Underneath a small microphone head we need a lid that closes its wiring space. Origin: the middle of the head's neck end, on the joint plane; x runs to the nose.

The shell above has a 1.3 mm wall. Its outline is 9.6 mm wide at x = 0, widens to 15.5 mm at x = 12, where a 30 mm radius rounds off the corner, and ends in a half round at x = 31.5. Shell and lid together form the plug that a rubber sleeve grips: 5 mm long towards -x, to fill a 6.4 mm bore with a 7 mm groove between 3 and 4 mm from the neck. The 2.2 mm cable comes in through that plug and needs room for a slack bow.

The lid is glued on once the cable is in. It carries only its share of a 12 g head, but is handled daily with damp hands. The joint will be visible. 20,000 a year.

Loads are tiny, so looks, gluing and cost decide. ABS glues well and moulds with a good surface, and split on the joint plane the lid has no undercut: a plain two-plate mould makes it.

It is 4 mm deep with a 1.3 mm floor, which leaves 2.7 mm of depth for the cable's bow. The sides lean in 2 degrees for release, and the lower edge is rounded to 3.4 mm for the hand.

A lip, 1 mm thick and 1.2 mm high, stands up inside the shell's wall with 0.1 mm of play. It locates the lid and gives the glue a second face. It stops 5 mm short of the neck. The outer edge of the joint has a 0.2 mm chamfer, so a small mismatch reads as a fine groove.

Half of the plug is moulded on: 6.4 mm across with a 7 mm bead for the sleeve's groove, and a 3.4 mm bore for the cable.

The part in CadQuery (millimetres):

```python
"""Head cover, drawn upside down: z runs from the joint plane down to the floor, and the lip points to -z."""

import math

import cadquery as cq

GLUE = 0.1  # play across a turned seat that is bonded; a moulded one has it on each side
SPIGOT_D, SPIGOT_L, SPIGOT_BORE, BEAD_D, BEAD_L = 6.4, 5, 3.4, 7, 2
HEAD_L, HEAD_W, HEAD_NECK, HEAD_FLARE = 31.5, 15.5, 9.6, 12
COVER_H = 4
SEAM = 0.2
HEAD_WALL, LIP_T = 1.3, 1
SPIGOT = ((SPIGOT_D, 0), (SPIGOT_D, SPIGOT_L - BEAD_L - 0.3), (BEAD_D, SPIGOT_L - BEAD_L), (BEAD_D, SPIGOT_L - 1), (SPIGOT_D - 0.4, SPIGOT_L))  # the plug's outline, as (diameter, distance from the neck)


def head_plan(inset=0):
    nose = HEAD_L - HEAD_W / 2
    bend = math.atan2((HEAD_W - HEAD_NECK) / 2, HEAD_FLARE)
    setback = 30 * math.tan(bend / 2)  # of the 30 mm radius where the flare ends
    x0, y0 = HEAD_FLARE - setback * math.cos(bend), HEAD_W / 2 - setback * math.sin(bend)
    x1, y1 = HEAD_FLARE + setback, HEAD_W / 2
    plan = (
        cq.Workplane("XY")
        .moveTo(0, -HEAD_NECK / 2)
        .lineTo(x0, -y0)
        .tangentArcPoint((x1, -y1), relative=False)
        .lineTo(nose, -y1)
        .threePointArc((HEAD_L, 0), (nose, y1))
        .lineTo(x1, y1)
        .tangentArcPoint((x0, y0), relative=False)
        .lineTo(0, HEAD_NECK / 2)
        .close()
    )
    return plan.offset2D(-inset) if inset else plan


def head_dome(inset, height, radius):
    dome = head_plan(inset).extrude(height, taper=2)
    dome = dome.faces(">Z").edges("not <X").fillet(radius)
    if not inset:  # the seam shows as a fine groove
        dome = dome.faces("<Z").edges("not <X").chamfer(SEAM)
    return dome


def head_half(outside, inside):
    """Hollows one half of the head and gives it half of the spigot."""
    spigot = (
        cq.Workplane("XY")
        .polyline([(1, 0), (1, SPIGOT_D / 2), *[(-z, d / 2) for d, z in SPIGOT[1:]], (-SPIGOT_L, 0)])
        .close()
        .revolve(180, (0, 0, 0), (1, 0, 0))
    )
    bore = cq.Workplane("YZ", origin=(-SPIGOT_L, 0, 0)).circle(SPIGOT_BORE / 2).extrude(2 * SPIGOT_L)
    return outside.union(spigot).cut(bore).cut(inside)


lip = HEAD_WALL + GLUE
cover = head_half(head_dome(0, COVER_H, 3.4), head_dome(lip + LIP_T, COVER_H - HEAD_WALL, 1.8))

# locating lip
locating_lip = (
    head_plan(lip)
    .extrude(-1.2)
    .cut(head_plan(lip + LIP_T).extrude(-1.2))
    .cut(cq.Workplane("XY").box(2 * SPIGOT_L, HEAD_W, COVER_H))
)

result = cover.union(locating_lip)
```
